- Keeps a circuit board's edge from touching the metal can of a small motor, inside a servo.
- Datum: middle of the can's flat side at its rear end, z toward the front.
- The flat is about 5.3 mm wide on the can and 5.0 mm over its rear 1.6 mm; the can is 12 mm long. Beyond the flat it curves away.
- The board stands square to the flat, 0.3 mm from it, with its edge between z = 1.3 and 2.1.
- 6 V supply; warm motor; vibration and drops.
- It goes on before the motor slides lengthwise into its housing, and must not lift then.
- 50,000 a year.

Only 0.3 mm separates the board from the can, so the insulation must be thin. Self-adhesive polyester film of 0.1 mm leaves 0.2 mm free, and 6 V is far below what it withstands. Die cutting from a roll suits a flat patch and needs only a simple tool.

The patch is 5 × 5 mm. That width covers the flat, where the can comes closest, to within 0.15 mm a side. It does not bend round the corners, where the film would tend to lift. Placed from z = 0.3 to 5.3, it reaches 1.0 mm past the board's edge on one side and 3.2 mm on the other, so a crooked patch or a shifted board stays covered.

The corners have a 0.8 mm radius, because a square corner peels first when the motor slides into its housing.

CAD program (CadQuery, mm):

```python
"""Insulating film, drawn lying flat.

Origin: the middle of the adhesive face, which sits at z = 2.8 from the brief's datum.
X here is the brief's z, toward the motor's front; Z points away from the can.
"""

import cadquery as cq

FILM_W = 5
FILM_H = 5
FILM_T = 0.1
FILM_R = 0.8

result = (
    cq.Workplane("XY")
    .rect(FILM_H, FILM_W)
    .extrude(FILM_T)
    .edges("|Z")
    .fillet(FILM_R)
)
```
